One control antenna of a quadcopter stands beside the battery and needs a holder. 300 a year.

Datum: the axis of its socket at the underside of the bracket below; x aft, y toward the battery, z up, in mm. The antenna is a straight T dipole with a soft round centre, 6.5 across and 22 long. That centre belongs at x = -10, y = 0, z = 36.5, with the rod at 45° in the x-z plane, its upper end aft. The lead, 1.2 across, leaves from the middle and must keep away from the battery.

The socket is 6.3 across and its mouth is at z = 10. Below, it narrows to a wedge with 15° flanks facing ±y, 3.6 wide at z = 2.1. Its floor is at 1.5, and a 2.2 x 6.5 tapping screw comes up through it, its head against the bracket's underside.

The battery's side is at y = 7, with a 1.5 thick strap over it. A propeller passes 8 from the rod, so the holder must never turn. Expect crashes.

The danger is a rod that swings into the propeller. So the 6 mm stem ends in a wedge with the socket's 15° flanks. Its foot stops at z = 2.1, 0.6 mm above the floor, so the screw can draw the flanks tight before anything bottoms. The flats then stop it turning, which a round stem held by friction might not. The screw bites into a 1.8 mm pilot hole 6 mm deep.

A leaning barrel on a ball and stem suits powder printing, which needs no supports or tooling. PA12 is tough enough for crashes but not soft, so the grip comes from ribs: the bore is 6.8 mm, and three ribs narrow it to 6.0 mm and bite into the antenna's soft centre.

The barrel is 12.4 mm across and 20 mm long. A 2 mm slit, open at the lower end, lets the antenna slide in with its lead attached and guides the lead toward the stem. The battery side is cut flat at y = 5.4, which leaves 1.6 mm for the strap.

CAD program (CadQuery, mm):

```python
"""Dipole holder."""

import math
import cadquery as cq

PRINT_PLAY = 0.3
DIPOLE_D = 6.5
STEM_D = 6
STEM_FOOT = 2.1
STEM_PILOT = 1.8
STEM_PILOT_DEPTH = 6
WEDGE_HALF, WEDGE_ANGLE = 1.8, 15
RIB_R, RIB_GRIP = 0.8, 6
KNUCKLE_AT, KNUCKLE_D = (2, 32.5), 13.4
BARREL_AT, BARREL_D, BARREL_L, BARREL_ANGLE = (-10, 36.5), 12.4, 20, 45
FINE_COAX = 1.2
BARREL_COS, BARREL_SIN = math.cos(math.radians(BARREL_ANGLE)), math.sin(math.radians(BARREL_ANGLE))
BARREL_PLANE = cq.Plane(
    origin=(BARREL_AT[0], 0, BARREL_AT[1]),
    xDir=(BARREL_SIN, 0, -BARREL_COS),
    normal=(BARREL_COS, 0, BARREL_SIN),
)


def stem(diameter, foot, top):
    """It ends in a wedge, which its screw draws tight in the bracket, so that the dipole can't swing toward the propeller"""
    half = lambda z: WEDGE_HALF + (z - STEM_FOOT) * math.tan(math.radians(WEDGE_ANGLE))
    return (
        cq.Workplane("YZ")
        .polyline([(-half(foot), foot), (half(foot), foot), (half(top), top), (-half(top), top)])
        .close()
        .extrude(diameter, both=True)
        .intersect(cq.Workplane("XY").circle(diameter / 2).extrude(top))
    )


barrel = cq.Workplane(BARREL_PLANE).cylinder(BARREL_L, BARREL_D / 2).edges("%CIRCLE").chamfer(0.5)
knuckle = cq.Workplane("XZ", origin=(KNUCKLE_AT[0], 0, KNUCKLE_AT[1])).sphere(KNUCKLE_D / 2)
foot = stem(STEM_D, STEM_FOOT, KNUCKLE_AT[1]).faces("<Z").edges().chamfer(0.3)
pilot = cq.Workplane("XY", origin=(0, 0, STEM_FOOT)).circle(STEM_PILOT / 2).extrude(STEM_PILOT_DEPTH)
bore = cq.Workplane(BARREL_PLANE).cylinder(BARREL_L, (DIPOLE_D + PRINT_PLAY) / 2)

# ribs bite into the antenna's soft centre
ribs = (
    cq.Workplane(BARREL_PLANE)
    .polarArray(RIB_GRIP / 2 + RIB_R, 60, 360, 3)
    .cylinder(BARREL_L - 4, RIB_R)
)

# slit for the lead, toward the stem and away from the battery
slit = (
    cq.Workplane(BARREL_PLANE)
    .workplane(offset=FINE_COAX / 2 + 0.2 - BARREL_L)
    .box(BARREL_D / 2 + 0.3, 2, BARREL_L, centered=(False, True, False))
)

# room for the battery strap
strap = cq.Workplane("XZ", origin=(0, BARREL_D / 2 - 0.8, KNUCKLE_AT[1])).rect(100, 100).extrude(-10)

result = barrel.union(knuckle).union(foot).cut(pilot).cut(bore).union(ribs).cut(slit).cut(strap)
```
